This part lets condensed refrigerant drain by gravity from a condenser into a receiver, at up to 20 bar. Both are fixed to the same frame and have level brazing sockets of 6.45 mm bore, at least 7 mm deep, that open towards the housing's side panel; taking the condenser's mouth as datum, the receiver's is 81.5 mm to the rear, 20 mm further in and at the same height, and the panel stands 26.5 mm further out. A clip-on temperature sensor 14 mm long must find a straight place on the pipe near the condenser. Production is 2,500 a year.

Only gravity moves the liquid here, so the pipe must not rise on its way: a hump would leave liquid standing in the lowest condenser tubes. Both sockets are at one height, and I keep the whole pipe in that level plane.

It is a U with two bends of 15 mm radius, made from copper tube of 6.35 x 0.7 mm on a CNC bender. Its ends are parallel, so it slides into both sockets from the side after condenser and receiver are screwed down. One leg is 20 mm longer than the other, as the receiver's mouth lies further in. The play of 0.1 mm in the sockets draws in the braze.

The run between the bends is straight for 51.5 mm, which takes the 14 mm sensor with room to spare. It lies 20 mm outside the condenser's mouth, about 3 mm clear of the panel. The wall sees 2 MPa x 6.35 / (2 x 0.7) = 9 MPa at full pressure.

The part in build123d (millimetres):

```python
"""Liquid line, in the housing's coordinates: x from its middle out to the side panel, y from its front to the rear, z up from the bench.
The condenser's mouth, the brief's datum, lies at (82, 84.5, 56.25); the pipe begins 7 inside it."""

from math import radians, tan
from build123d import *

SKIN = 1
T = 1.5
HOOD_END = 432
BASE_Z = 12
PLATE_Y = HOOD_END - SKIN - T  # inner face of the rear plate
FINS = 78
FIN_T = 0.2
FIN_PITCH = 1.8
FIN_X = ((FINS - 1) * FIN_PITCH + FIN_T) / 2
COND_Y, COND_Z, ROW_PITCH, TIER_PITCH, TIERS = 69.5, 135, 30, 22.5, 8  # middle of the condenser
ROWS = [COND_Y - ROW_PITCH / 2, COND_Y + ROW_PITCH / 2]
LEVELS = [COND_Z + TIER_PITCH * (k - (TIERS - 1) / 2) for k in range(TIERS)]
HAIRPIN, LINE, COIL, RISER, DRAIN = (6.35, 0.7), (8, 0.8), (9.52, 0.9), (12, 1), (8, 1)  # tubes: diameter, wall
PIPE_R, COIL_R, RISER_R, HOSE_R = ROW_PITCH / 2, 20, 24, 18  # bend radii
SOCKET_X, LAP, PIPE_X = 75, 7, 102  # where the lines begin, how far they lap, where they run
SHROUD_Y = 120
POT = (140, 170, 155)
POT_Y = 285
POT_Z = BASE_Z + T + 14
DISCHARGE_AT, SUCTION_AT = (POT_Y - 15, 130), (-30, POT_Y + 30)  # its stubs: y, z and x, y
DRIER_D = 18
LINING = 1.5
CLAMP_T = 0.8
DRIER_AT = (84, SHROUD_Y + T + CLAMP_T + LINING + DRIER_D / 2, 98)
RECEIVER_AT = (-12, 166, 41)
RECEIVER_TAP = 55
RECEIVER_RISE = LEVELS[0] - RECEIVER_AT[2]  # its inlet lies so far over its axis, its outlet as far under
THROTTLE_Z, THROTTLE_OUT = 194, (24, 6)  # the expansion valve's foot; reach and height of its outlet
LOOP_Y, LOOP_Z, CROSS_Z, SUCTION_X = 220, 75, 150, -85  # vibration loops and crossings of the lines
TANK_Y = 232
RIM_Z = 412
SPACER = (7, 4.3, 2)
COVER_T = 2
COVER_Z = RIM_Z + SPACER[2] + COVER_T  # its top face
TAIL_X, TAIL_Y, TAIL_Z = 30, 184, 180  # ends of the evaporator, far enough from the foam to be brazed
COIL_X = 62
COIL_Y = 124
COIL_Z = 302
COIL_PITCH = 12
TURNS = 3
SPOUT_X = 42
BRIM_Y = 348
BRIM_Z = 406
OVERFLOW_Z = 370
OVERFLOW_END = 475
PUMP_Y = 296
STAND_OFF = (7, 75)
PUMP_Z = COVER_Z - 2 * COVER_T - STAND_OFF[1]
PORT_Z = 443
PORT_TAIL = (15, 12)
PORT_SOCKET = 8
BLOCK_T = 3
PORT_Y = PLATE_Y - BLOCK_T
VALVE_OUT = -18.5


def rounded(points, radii):
    """Straight runs from corner to corner, joined by bends."""
    with BuildLine() as path:
        here = points[0]
        for a, b, c, radius in zip(points, points[1:], points[2:], radii):
            before, after = (b - a).normalized(), (c - b).normalized()
            reach = radius * tan(radians(before.get_angle(after) / 2))
            if (b - before * reach - here).length > 0.01:
                Line(here, b - before * reach)
            here = b + after * reach
            TangentArc(b - before * reach, here, tangent=before)
        Line(here, points[-1])
    return path.wire()


def bent_tube(route, size, radius):
    """Tube along the corners of a route."""
    points = [Vector(p) for p in route]
    with BuildPart() as tube:
        with BuildSketch(Plane(points[0], z_dir=points[1] - points[0])):
            Circle(size[0] / 2)
            Circle(size[0] / 2 - size[1], mode=Mode.SUBTRACT)
        sweep(path=rounded(points, [radius] * len(points)))
    return tube.part


def u_route(mouth, crown, pitch):
    return [(mouth, -pitch / 2, 0), (crown, -pitch / 2, 0), (crown, pitch / 2, 0), (mouth, pitch / 2, 0)]


def coil_route():
    corners = [(-COIL_X, -COIL_Y), (-COIL_X, COIL_Y), (COIL_X, COIL_Y), (COIL_X, -COIL_Y)] * TURNS
    laps = [(x, TANK_Y + y, COIL_Z + k * COIL_PITCH / 4) for k, (x, y) in enumerate([(TAIL_X, -COIL_Y), *corners, (-TAIL_X, -COIL_Y)])]
    return [(TAIL_X, TAIL_Y, TAIL_Z), (TAIL_X, TAIL_Y, COIL_Z + 18), *laps, (-TAIL_X, TAIL_Y, laps[-1][2]), (-TAIL_X, TAIL_Y, TAIL_Z)]


CROWN_X, OUTLET_Z, SUMP_Z = -FIN_X - T - 4 - PIPE_R, THROTTLE_Z + THROTTLE_OUT[1], RECEIVER_AT[2] - RECEIVER_RISE
ROUTES = {
    "hairpin": (u_route(SOCKET_X + LAP, CROWN_X, ROW_PITCH), HAIRPIN, PIPE_R),
    "return bend": (u_route(SOCKET_X, PIPE_X, TIER_PITCH), HAIRPIN, TIER_PITCH / 2),
    "discharge": ([(SOCKET_X, ROWS[1], LEVELS[-1]), (PIPE_X, ROWS[1], LEVELS[-1]), (PIPE_X, LOOP_Y, LEVELS[-1]), (PIPE_X, LOOP_Y, LOOP_Z),
                   (PIPE_X, DISCHARGE_AT[0], LOOP_Z), (PIPE_X, *DISCHARGE_AT), (SOCKET_X, *DISCHARGE_AT)], HAIRPIN, PIPE_R),
    "liquid": ([(SOCKET_X, ROWS[1], LEVELS[0]), (PIPE_X, ROWS[1], LEVELS[0]), (PIPE_X, RECEIVER_AT[1], LEVELS[0]), (RECEIVER_TAP, RECEIVER_AT[1], LEVELS[0])], HAIRPIN, PIPE_R),
    "drier": ([(RECEIVER_TAP, RECEIVER_AT[1], SUMP_Z), (DRIER_AT[0], RECEIVER_AT[1], SUMP_Z), (*DRIER_AT[:2], LEVELS[0]), (*DRIER_AT[:2], DRIER_AT[2] + LAP)], HAIRPIN, PIPE_R),
    "injection": ([(DRIER_AT[0], DRIER_AT[1] + THROTTLE_OUT[0] - LAP, OUTLET_Z), (DRIER_AT[0], TAIL_Y, OUTLET_Z), (DRIER_AT[0], TAIL_Y, CROSS_Z),
                   (TAIL_X, TAIL_Y, CROSS_Z), (TAIL_X, TAIL_Y, TAIL_Z + LAP)], LINE, PIPE_R),
    "suction": ([(-TAIL_X, TAIL_Y, TAIL_Z + LAP), (-TAIL_X, TAIL_Y, CROSS_Z), (SUCTION_X, TAIL_Y, CROSS_Z), (SUCTION_X, SUCTION_AT[1], 230), (*SUCTION_AT, 230),
                 (*SUCTION_AT, POT_Z + POT[2] + 15 - LAP)], LINE, PIPE_R),
    "evaporator": (coil_route(), COIL, COIL_R),
    "riser": ([(0, PUMP_Y, PUMP_Z - 3), (0, PUMP_Y, PORT_Z), (0, PORT_Y - PORT_TAIL[1] + PORT_SOCKET, PORT_Z)], RISER, RISER_R),
    "overflow": ([(0, BRIM_Y, BRIM_Z), (0, BRIM_Y, OVERFLOW_Z), (0, OVERFLOW_END, OVERFLOW_Z)], RISER, HOSE_R),
    "spout": ([(6, 0, VALVE_OUT), (SPOUT_X, 0, VALVE_OUT), (SPOUT_X, 0, 18)], DRAIN, 2 * DRAIN[0]),
}

result = bent_tube(*ROUTES['liquid'])
```
